Six small drives in each robot turn its forearms and wrists. Design the housing that bolts such a drive to the arm and holds its output bearing; we need 600 a year.

Take the mounting face as zero and the output side as plus. The arm's wall is 4 mm thick, with a 35 mm bore and four M3 × 10 countersunk screws on a 44 mm circle. A 25 × 31 × 4 mm shaft seal lies from 3.5 to -0.5. The crossed roller bearing, 20 × 36 × 8 mm with a split outer ring, lies from -2 to -10.

The ring gear, 35.96 mm across, follows from -10. Its 52 mm flange starts at -18 and has two 4 mm pins, 4 mm long, on the 44 mm circle, in line with two of the mounting screws. Four M2.5 screws on a 46.5 mm circle come through the flange, midway between the mounting screws, and reach -14.8.

Peak output is 13 N m. Some arm parts leave a bore of only 53 mm round the drive.

The housing must clamp a split bearing ring, centre the drive and pass its torque to the arm. I turn it from 7075-T6 tube and then drill and tap it from both ends.

A 34.96 mm nose, 4 mm high, centres it in the arm's wall, and its 31 mm bore grips the seal. Behind the face the body is 52 mm across, with a 36 mm bore for bearing and ring gear.

The bearing stops on a lip at -2. The body ends at -17.8, which is 0.2 mm short of the ring gear's flange. The tie screws therefore press the ring gear onto the bearing and not onto the housing, and that keeps the split ring closed.

Torque doesn't rely on those small screws. The two pins enter 5 mm deep holes and take 13 / 0.044 = 295 N each, about 20 MPa on the aluminium.

The M3 threads are blind and end at -7.5, so they stay apart from the pin holes behind them.

The part in CadQuery (millimetres):

```python
"""Wrist gear housing."""

import cadquery as cq

SLIP = 0.04
LEAD_IN = 0.4
PITCH = {2: 0.4, 2.5: 0.45, 3: 0.5, 4: 0.7, 5: 0.8, 6: 1, 8: 1.25}
DRIVE_LIP = 2
RING_FLANGE = 4
RING_NIP = 0.2  # housing and output flange stop this much short, so that the screws clamp both rings of the roller bearing
SHIELD_T = 2
SHIELD_RIM = 2.5
WINDING_GAP = 1
BOARD_T = 1.6
COVER_FLANGE = 2.5

# The drive's mounting face lies on z = 0, its output points up
d = 52
nose_l = 4  # the pilot's height, and the thickness of the wall that it is mounted in
motor_outside, motor_length = 40, 15.2
gear_l = 12
bearing_outside, bearing_width = 36, 8
seal_d = 31
mount = (4, 3, 10)  # screws, thread, length
ties = (4, 2.5, 35)  # screws, thread, length

gear_top = -DRIVE_LIP - bearing_width
motor_top = gear_top - gear_l
motor_bottom = motor_top - 2 * (SHIELD_T + WINDING_GAP) - motor_length
cover_seat = motor_bottom - SHIELD_RIM - BOARD_T
shield_d = motor_outside + 1
nose_d = seal_d + 4
ring_pin_d = mount[1] + 1

back, nose = motor_top + RING_FLANGE + RING_NIP, nose_d - SLIP
mount_circle = (d + bearing_outside) / 2
tie_circle = (d + shield_d) / 2

# Blind holes three pitches deeper than the screws reach
mount_depth = mount[2] - nose_l + 3 * PITCH[mount[1]]
tie_end = cover_seat - COVER_FLANGE + ties[2] + 3 * PITCH[ties[1]]

housing = (
    cq.Workplane("XZ")
    .polyline([
        (seal_d / 2, -DRIVE_LIP),
        (seal_d / 2, nose_l - LEAD_IN),
        (seal_d / 2 + LEAD_IN, nose_l),
        (nose / 2 - LEAD_IN, nose_l),
        (nose / 2, nose_l - LEAD_IN),
        (nose / 2, 0),
        (d / 2 - LEAD_IN, 0),
        (d / 2, -LEAD_IN),
        (d / 2, back),
        (bearing_outside / 2 + LEAD_IN, back),
        (bearing_outside / 2, back + LEAD_IN),
        (bearing_outside / 2, -DRIVE_LIP),
    ])
    .close()
    .revolve(360, (0, 0, 0), (0, 1, 0))
)

mount_holes = (
    cq.Workplane("XY")
    .polarArray(mount_circle / 2, 90, 360, mount[0])
    .circle(mount[1] / 2)
    .extrude(-mount_depth)
)
tie_holes = (
    cq.Workplane("XY", origin=(0, 0, back))
    .polarArray(tie_circle / 2, 90 + 180 / ties[0], 360, ties[0])
    .circle(ties[1] / 2)
    .extrude(tie_end - back)
)
ring_pins = (
    cq.Workplane("XY", origin=(0, 0, back))
    .pushPoints([(0, mount_circle / 2), (0, -mount_circle / 2)])
    .circle(ring_pin_d / 2)
    .extrude(ring_pin_d + 1)
)

result = housing.cut(mount_holes).cut(tie_holes).cut(ring_pins)
```
